For the guardrail of a service platform, please design the handrail along the top of one railing frame. The frame has two corner posts, 1116 mm apart between centres, and a third midway. All are 40 mm square tube with 2 mm walls. The corner posts end in 45° cuts that face each other; the middle post ends square, 1064 mm above the deck. The rail's top must stand at least 1100 mm above the deck. People lean on it with 300 N per metre, and hands slide along it, so no open or sharp ends. It is indoors, welded and painted. There are two frames on each machine, so 120 a year.

The posts nearly decide the section: the same 40 x 40 x 2 mm square tube in S235 meets their mitres wall to wall. It rests on the middle post at 1064 mm, so its top comes to 1104 mm.

Both ends are sawn at 45°, with 1116 mm between the cuts on the centre line and 1156 mm over the long side. Mitres close the tube at the corners, so there are no caps to weld and no open end to catch a hand. A square-cut rail laid over the posts would need caps.

Strength isn't critical. Even if the middle post gave no support, 0.3 N/mm x 1116² / 8 = 47 Nm, which is 13 MPa in this tube. Sawing is all the work there is.

CAD program (build123d, mm):

```python
"""Top rail. z runs along it from the centre of one corner post; x points up."""

from functools import cache
from math import cos, radians, sin
from build123d import *

POST = (40, 40, 2)
RAILING_W = 1156


def tube_section(w, h, wall):
    with BuildSketch() as section:
        RectangleRounded(w, h, 2 * wall)
        RectangleRounded(w - 2 * wall, h - 2 * wall, wall, mode=Mode.SUBTRACT)
    return section.sketch


def mitre(z, angle, keep):
    """Cuts a tube off through the point z on its axis; the cut rises with x by the angle."""
    split(bisect_by=Plane((0, 0, z), z_dir=(-sin(radians(angle)), 0, cos(radians(angle)))), keep=keep)


POST_PITCH = (RAILING_W - POST[0]) / 2


@cache
def post(length, start=0, end=0):
    """A square tube from z = 0, its ends square or mitred."""
    with BuildPart() as part:
        extrude(tube_section(*POST), length + POST[0], both=True)
        mitre(0, start, Keep.TOP)
        mitre(length, end, Keep.BOTTOM)
    return part.part


result = post(2 * POST_PITCH, -45, 45)
```
